Two grapple arms must close together, so a link ties them. On each arm the link's pin sits between two levers, and one piece should serve in all four places.

The lever sits on the arm's 64 mm tube. Its 20 mm pin lies 60 mm from the tube's axis. The pin's keeper is bolted with an M8, 36 mm from the pin's axis. You may choose the direction. On one arm a tine, 10 mm thick, stands straight out from the tube beside one lever, at 27° to the line from tube axis to pin.

At worst each lever takes 37 kN, pulling away from the tube at 53° to the line from tube axis to pin. As the arm swings, nothing may reach farther than 90 mm from the tube's axis, or it hits the body's front wall. 600 a year, used outdoors.

What loads this lever is bending at the tube. Across the lever the pull is 37 kN × sin 53° = 30 kN, and along it 37 kN × cos 53° = 22 kN. The middle of the root's seat lies 39 mm back from the pin and 11 mm to the keeper's side of the lever's line. When the pull leans to that side, both bend the root the same way: 30 kN × 39 mm + 22 kN × 11 mm = 1.4 kN m.

I cut it from 12 mm S690QL and give the root a 44 mm wide seat on the tube. That makes about 360 MPa, and the 33 kN that pull square to the seat add some 60 MPa. S355 yields at 355 MPa, so in that steel the root would be too weak by nearly a fifth. S690QL yields at 690 MPa and bears it.

The root is welded right through to the tube from the lever's outer face, with a 4 mm fillet there; the keeper lies too close by for more. Either face may turn outward, so the bevel for this weld is ground at welding. The 17 mm between two levers are too narrow for a torch, so that side gets no fillet. The weld may stand out there by 2 mm at most, because the link passes just over 2 mm from the tube when the arms are closed. The tube is S355 so far, and that is too weak. The fillet widens the joint to 16 mm, but on one side only, so the load runs 2 mm off its middle: 420 MPa × 12 / 16 × (1 + 6 × 2 / 16) = 550 MPa at the inner edge. I ask the arm's designer for a tube that yields at 690 MPa, as the lever does, and the weld needs wire of that strength. I also ask to have the levers welded on before the tines and cranks, as one crank comes within 7 mm of a lever's outer face and would keep the torch out. The root is hollowed to the tube's radius, so it sits tight for welding.

The eye has a 21 mm radius round the pin and ends 81 mm from the tube's axis, inside the 90 mm allowed. The eye and the straight edge behind it pass the tine with about 1 mm to spare, so the root can't grow on that side. The keeper's thread points back beside the tube, 120° from the lever's line. There it falls in metal that widens the root anyway.

The pin bore is reamed in line with its partner after welding. Every lever has the thread, though only one of each pair uses it; that is cheaper than keeping two kinds.

The model, in CadQuery:

```python
"""Timing lever."""

from math import acos, atan2, cos, degrees, dist, radians, sin
import cadquery as cq


def polar(radius, angle, about=(0, 0)):
    return about[0] + radius * cos(radians(angle)), about[1] + radius * sin(radians(angle))


def heading(a, b):
    return degrees(atan2(b[1] - a[1], b[0] - a[0]))


KEEPER_REACH = 36
KEEPER_SCREW = 8
ARM_TUBE = 64
TIMING_R = 60
TIMING_PIN = 20
TIMING_EYE = 21
LEVER_T = 12  # S690QL, as S355 would yield at the root; the weld's bevel is ground at welding and not drawn
TIMING_KEEPER = -120
KEEPER_HOLE = polar(KEEPER_REACH, TIMING_KEEPER, (TIMING_R, 0))
TIMING_LEVER = [((10, -30), 0), (KEEPER_HOLE, 12), ((TIMING_R, 0), TIMING_EYE), ((10, -2), 0)]


def outline(rounds):
    """A closed wire of straight lines that touch each corner or round in turn."""
    sides = [heading(a, b) - degrees(acos((ra - rb) / dist(a, b))) for (a, ra), (b, rb) in zip(rounds, rounds[1:] + rounds[:1])]
    centre, r = rounds[0]
    sketch = cq.Workplane("XY").moveTo(*polar(r, sides[-1], centre))
    for i, (centre, r) in enumerate(rounds):
        following, next_r = rounds[(i + 1) % len(rounds)]
        sweep = (sides[i] - sides[i - 1]) % 360
        if r:
            sketch = sketch.threePointArc(polar(r, sides[i - 1] + sweep / 2, centre), polar(r, sides[i], centre))
        if i < len(rounds) - 1:
            sketch = sketch.lineTo(*polar(next_r, sides[i], following))
    return sketch.close()


# A lever whose root sits on an arm's tube, with a pin's bore and the tapped hole for its keeper.
result = (
    outline(TIMING_LEVER)
    .extrude(LEVER_T)
    .pushPoints([(0, 0)])
    .circle(ARM_TUBE / 2)
    .cutBlind(LEVER_T)
    .pushPoints([(TIMING_R, 0)])
    .circle(TIMING_PIN / 2)
    .cutBlind(LEVER_T)
    .pushPoints([KEEPER_HOLE])
    .circle(KEEPER_SCREW / 2)
    .cutBlind(LEVER_T)
)
```
